A 55 mm rubber roller on a bicycle drive, 300 a year, brings spray from the tire up its front side, and this piece must keep it off the gears above and the electronics ahead while also holding the battery's panel socket against the pull of a hand. All from the roller's axis, with angles counted from the rear over the top: side plates 56 mm apart have 3.4 mm holes at radius 33.6 mm, at 125° and 210°, and end 33.4 mm ahead; a toothed segment 8 mm thick comes down in the middle to 30.5 mm at 126° and 31.5 mm at 109°; the case's floor begins 42.4 mm ahead, 25 to 28 mm below. The socket's centre is 42.4 mm ahead and 5.7 mm below, its 12 x 27 mm flange backs onto a plane 46.2 mm right of centre, its body is 8.4 x 15.6 mm, and its two screws are 20.6 mm apart, one above the other.

Wall, scraper and socket holder make one piece in nylon powder, which needs no mould and forms the sideways fork without trouble.

The wall is 1.4 mm thick and curves round the roller at radius 30 mm, 2.5 mm off the rubber, from 65° to 218°. Under the toothed segment it is flattened to 1.1 mm. The flat faces 122°, which leaves 1.4 mm to the rubber, and to the segment 0.4 mm at 126° and 0.7 mm at 109°. A flat that faced 126°, where the segment comes lowest, would leave 0.5 mm there, but only about 0.1 mm at its upper end, near 109°. Printed nylon scatters by about 0.3 mm, so many pieces would then rub on the segment. A print that touches even with the flat at 122° needs dressing.

The roller's surface reaches the lower front edge first, so a scraper stands there at 1.1 mm. This is the narrowest gap, so grit that passes it does not jam further on. The scraper's raked face runs on as an apron to the floor's edge and leads the water out.

Four bosses at the plates' holes take self-tapping screws in 2.3 mm bores. The socket's fork reaches round the plate's front edge. It is open to the front, so the socket slides in with its wires already attached.

The model, in CadQuery:

```python
"""Fender.

x runs to the right from the middle, y to the rear and z up. The roller's axis lies at y 81.4, z 27.7.
The belt is the roller's rubber, and the sector is the toothed segment.
"""

import math
import cadquery as cq

SIDES = (-1, 1)


def polar(centre, radius, angle):
    """The point at that radius and angle from a centre, in the centre's plane."""
    return centre[0] + radius * math.cos(math.radians(angle)), centre[1] + radius * math.sin(math.radians(angle))


def turned(point, centre, angle):
    dx, dy = point[0] - centre[0], point[1] - centre[1]
    return polar(centre, math.hypot(dx, dy), math.degrees(math.atan2(dy, dx)) + angle)


PIVOT = (89, 71)  # the case swings on it to press the roller on the tire
SWING_ARM, REST_LEAN = 44, 10  # pivot to roller, and its lean ahead of plumb when retracted
ROLLER = polar(PIVOT, SWING_ARM, 270 - REST_LEAN)
CASE_H = 78
WALL = 2.5
BOSS_AT = (39, 22)
BOSS_X = 50.7
FLOOR_END_Y = 39
SHELL_PLAY = 0.3
PLATE_X = 28
PLATE_CORNER = (48, 5)
FENDER_R, FENDER_T, FENDER_ARC, FENDER_BOSS_R, FENDER_BOSSES = 30, 1.4, (65, 218), 33.6, (125, 210)
SCRAPER_GAP, FENDER_FLAT = 1.1, (122, 1.1)  # the scraper is the narrowest place round the belt; under the sector the wall is flat: its way and thickness
SECTOR_T = 8
BELT_D = 55
PLUG_BODY, PLUG_FLANGE, PLUG_SCREWS = (8.4, 15.6, 16), (12, 27, 2.5), 20.6  # XT60E-M panel socket
SOCKET_X = BOSS_X - PLUG_FLANGE[2] - 2  # sunk, so that its screws don't stand out


def across(x):
    """The side plane at x, with (y, z) as its coordinates."""
    return cq.Workplane("YZ", origin=(x, 0, 0))


def level(z):
    return cq.Workplane("XY", origin=(0, 0, z))


def prism(plane, points, length):
    """An outline, drawn out from a plane."""
    return plane.polyline(points).close().extrude(length)


def rods(plane, places, d, length):
    """Round bars or bores of diameter d, drawn out from a plane."""
    return plane.pushPoints(places).circle(d / 2).extrude(length)


def block(xs, ys, zs):
    size = [abs(b - a) for a, b in (xs, ys, zs)]
    return cq.Workplane("XY", origin=(min(xs), min(ys), min(zs))).box(*size, centered=False)


FENDER_SCREWS = [polar(ROLLER, FENDER_BOSS_R, a) for a in FENDER_BOSSES]
SOCKET_SCREWS = [(BOSS_AT[0], BOSS_AT[1] + s * PLUG_SCREWS / 2) for s in SIDES]


def under_sector(radius, half):
    """What lies beyond a flat at that radius from the roller, toward the sector."""
    corners = [(radius, -10), (radius + 5, -10), (radius + 5, 10), (radius, 10)]
    return prism(across(-half), [turned((ROLLER[0] + r, ROLLER[1] + t), ROLLER, FENDER_FLAT[0]) for r, t in corners], 2 * half)


half, outer, mouth = PLATE_X, FENDER_R + FENDER_T, FENDER_ARC[1]
y, z = BOSS_AT
behind, edge = y + PLUG_BODY[0] / 2 + SHELL_PLAY, PLATE_CORNER[0] - 0.5
root = [(half - 4, behind), (SOCKET_X - 6.2, behind), (SOCKET_X - 6.2, edge), (half, edge), (half, edge + 8), (half - 4, edge + 8)]
fork = (  # carries the battery socket, which slides in from the front with its wires
    across(SOCKET_X)
    .center(*BOSS_AT)
    .rect(*PLUG_FLANGE[:2])
    .extrude(-9)
    .edges("|X")
    .fillet(5)
    .cut(block((half, SOCKET_X), (0, y - 4), (0, CASE_H)))
    .cut(block((half, SOCKET_X), (0, behind), (z - PLUG_BODY[1] / 2 - SHELL_PLAY, z + PLUG_BODY[1] / 2 + SHELL_PLAY)))
    .union(prism(level(z - 11), root, 22))
    .cut(rods(across(SOCKET_X), SOCKET_SCREWS, 1.8, -9))
)

bore = rods(across(-half), [ROLLER], 2 * FENDER_R, 2 * half).cut(under_sector(FENDER_R - FENDER_FLAT[1], SECTOR_T / 2 + 2.2))

fender = (
    across(-half)
    .moveTo(*ROLLER)
    .lineTo(*polar(ROLLER, outer, FENDER_ARC[0]))
    .threePointArc(polar(ROLLER, outer, sum(FENDER_ARC) / 2), polar(ROLLER, outer, mouth))
    .close()
    .extrude(2 * half)
)
for s in SIDES:
    fender = fender.union(rods(across(s * half), FENDER_SCREWS, 6.6, -s * 9.5))
fender = fender.union(fork).cut(bore).cut(under_sector(FENDER_R, SECTOR_T / 2 + 0.8))
# The scraper's face is raked, and runs on as an apron to the floor's edge: what it takes off the belt is thrown clear
scraper = [polar(ROLLER, BELT_D / 2 + SCRAPER_GAP, mouth + a) for a in (2, -1)]
fender = fender.union(
    prism(across(-half), [*scraper, polar(ROLLER, outer - 0.2, mouth - 7), (FLOOR_END_Y + 0.4, WALL), (FLOOR_END_Y + 0.4, 0.7)], 2 * half)
)
for s in SIDES:
    fender = fender.cut(rods(across(s * half), FENDER_SCREWS, 2.3, -s * 9.5))

result = fender
```
